- Covers the joint where a gas tube enters the top of a soft underwater bell, and keeps water out of it.
- Datum: the tube's axis, on the bell's top face.
- Bell: very soft rubber, flat to a radius of 15 mm and then falling away gently.
- A rigid neck stands 6 mm out of the bell. Its bead is 17.6 mm across up to a height of 1.6 mm, and from there the neck narrows to 16 at its top.
- Tube: 9.5 mm outside, smooth, rising 39 mm above the bell. The hose covers its last 7 mm.
- The bell beats every few seconds, so the cover's edge must give with it.
- 300 mm of fresh water; 5 a year.

Sealant spread by hand would do the job, but it would differ on each robot. A casting repeats, and needs only a simple mould parted at the flat underside, so I cast it in silicone.

The inside follows neck and bead, and everything that grips is 3% undersize: the tube's bore is 9.2 mm. Stretch alone then closes it on tube and neck, and adhesive is needed only on the bell.

It spreads to 36 mm across, which gives a wide bond on soft rubber. There it thins to a 0.4 mm edge that bends with the bell and doesn't peel as a thick rim would. From the edge it rises straight, then sweeps up to 10.8 mm across at a height of 14.5 mm. That leaves 8.5 mm of sleeve on the tube above the neck, and ends well below the hose.

CAD program (build123d, mm):

```python
"""Sealing cone. It covers the cap's neck and closes round the inlet tube."""

from build123d import *

GRIP = 0.97  # a soft sleeve's bore as a share of what it is stretched over
APEX_H = 140
NECK_D = 16
NECK_TOP_H = 146
BEAD = 0.8
INLET_D = 9.5
CONE_R, CONE_KNEE, CONE_TOP_R, CONE_HEIGHT, FEATHER = 18, (9.5, 6.5), 5.4, 14.5, 0.4


def cone_form():
    with BuildPart() as form:
        with BuildSketch(Plane.XZ):
            with BuildLine():
                Polyline((CONE_TOP_R, CONE_HEIGHT), (0, CONE_HEIGHT), (0, 0), (CONE_R, 0), (CONE_R, FEATHER))
                slope = Line((CONE_R, FEATHER), CONE_KNEE)
                TangentArc(CONE_KNEE, (CONE_TOP_R, CONE_HEIGHT), tangent=slope % 1)
            make_face()
        revolve(axis=Axis.Z)
    return form.part


neck, bead, top = GRIP * NECK_D / 2, GRIP * (NECK_D / 2 + BEAD), NECK_TOP_H - APEX_H
with BuildPart() as cone:
    add(cone_form())
    with BuildSketch(Plane.XZ):
        Polygon((0, 0), (bead, 0), (bead, 2 * BEAD), (neck, top), (0, top), align=None)
    revolve(axis=Axis.Z, mode=Mode.SUBTRACT)
    Hole(GRIP * INLET_D / 2)

result = cone.part
```
